On a robot's moving elbow, this part houses a valve block (76 x 40 at its foot, 70 deep above it, 46 high, two M4 screws 64 apart) and a circuit board (76 x 56, holes on 66 x 46), in coolant mist, to IP54. It stands on four feet, each over an M5 thread, on a 100 mm square; from the square's centre, M32 conduits arrive at the right side, 33 back and 84 up, and at the front, 55 to the right and 78 up, while an M14 exhaust silencer needs a place on the left. A removable lid reaches 11 mm down over the rim and is held by an M4 screw on the left and the right, 12 forward of centre and 6 below the rim. Needed: 300 a year, without press tools.

An open tray with four walls can be cut and bent from one sheet without tooling. DC01 steel at 1.5 mm bends to a tight radius, and its corners are welded shut before powder coating, so that no mist enters there. It weighs about 1.2 kg, which the elbow must carry.

The floor is 148 x 188 mm, so valves and board lie side by side with both within reach from above. The walls are 118 high: a conduit collar of 39 mm at 84 up ends at 103.5, below the lid's edge at 107.

The conduits pass 32.5 mm holes and the silencer a 14.2 mm hole. Sheet this thin holds no useful thread, so the valve and lid screws get pressed-in nuts in 5.4 mm holes, and the board gets pressed-in posts in 4.2 mm holes.

The model, in FreeCAD:

```python
"""Top box."""

import FreeCAD as App
import Part
from FreeCAD import Vector

CLEARANCE = {3: 3.4, 4: 4.5, 5: 5.5, 6: 6.6, 8: 9, 10: 11, 14: 15.5, 16: 18}


def corners(w, h):
    return [(w / 2, h / 2), (-w / 2, h / 2), (-w / 2, -h / 2), (w / 2, -h / 2)]


def shifted(points, by):
    return [(x + by[0], y + by[1]) for x, y in points]


AIR_HOLE = 14
TOP_W, TOP_D, TOP_H, TOP_T, TOP_R = 148, 188, 118, 1.5, 1.5  # top box
TOP_FEET = corners(100, 100)
TOP_SIDE_ENTRY, TOP_FRONT_ENTRY, LID_SCREW = (-33, 84), (-55, 78), (12, TOP_H - 6)  # across and up each wall
FITTING_HOLE = 32.5  # M32 x 1.5
VALVES_AT = (0, -28)
VALVE_SCREWS = [(-32, 0), (32, 0)]
SILENCER_AT = (-55, 45)  # in the box's far wall
TOOL_BOARD_HOLES, TOOL_BOARD_AT = corners(66, 46), (0, 52)

STANDOFF_HOLE, CLINCH_HOLE = 4.2, 5.4


def round_bottomed(w, length, bottom, top, r):
    """A block along y, centred on the z axis, with its two long bottom edges rounded."""
    block = Part.makeBox(w, length, top - bottom, Vector(-w / 2, -length / 2, bottom))
    edges = [e for e in block.Edges
             if abs(e.CenterOfMass.y) < 1e-6 and abs(e.CenterOfMass.z - bottom) < 1e-6]
    return block.makeFillet(r, edges)


def bent(w, length, h, t, r):
    """A strip along y that is bent square into a floor and two walls."""
    outside = round_bottomed(w, length, 0, h, r + t)
    inside = round_bottomed(w - 2 * t, length, t, h, r)
    return outside.cut(inside)


CORNER_GAP = 0.2  # at the corners of box and lid; the maker welds these seams and their reliefs shut before coating


def tray(w, d, h):
    """A floor on z = 0 with four walls bent up, w x d x h outside."""
    t, r = TOP_T, TOP_R
    parts = []
    for across, along, turn in ((w, d, 0), (d, w, 90)):
        pieces = [bent(across, along - 2 * (t + r), h, t, r)]
        half = (across - t) / 2
        wall_l = along - 2 * (t + CORNER_GAP)
        wall_z = t + r + 1
        for side in (1, -1):
            corner = Vector(side * half - t / 2, -wall_l / 2, wall_z)
            pieces.append(Part.makeBox(t, wall_l, h - wall_z, corner))
        parts += [p.rotated(Vector(0, 0, 0), Vector(0, 0, 1), turn) for p in pieces]
    return parts[0].multiFuse(parts[1:]).removeSplitter()


TOP_POSTS, VALVE_NUTS = shifted(TOOL_BOARD_HOLES, TOOL_BOARD_AT), shifted(VALVE_SCREWS, VALVES_AT)
TOP_FLOOR_HOLES = [(CLEARANCE[5], TOP_FEET), (STANDOFF_HOLE, TOP_POSTS), (CLINCH_HOLE, VALVE_NUTS)]

box = tray(TOP_W, TOP_D, TOP_H)

holes = []
for d, places in TOP_FLOOR_HOLES:
    for x, y in places:
        holes.append(Part.makeCylinder(d / 2, 4 * TOP_T, Vector(x, y, -2 * TOP_T)))

x, z = TOP_SIDE_ENTRY
holes.append(Part.makeCylinder(FITTING_HOLE / 2, TOP_D, Vector(x, 0, z), Vector(0, -1, 0)))
y, z = TOP_FRONT_ENTRY
holes.append(Part.makeCylinder(FITTING_HOLE / 2, TOP_W, Vector(0, y, z), Vector(1, 0, 0)))
x, z = SILENCER_AT
holes.append(Part.makeCylinder((AIR_HOLE + 0.2) / 2, TOP_D, Vector(x, 0, z), Vector(0, 1, 0)))
x, z = LID_SCREW
holes.append(Part.makeCylinder(CLINCH_HOLE / 2, 2 * TOP_D, Vector(x, -TOP_D, z), Vector(0, 1, 0)))

result = box.cut(holes)
Part.show(result)
```
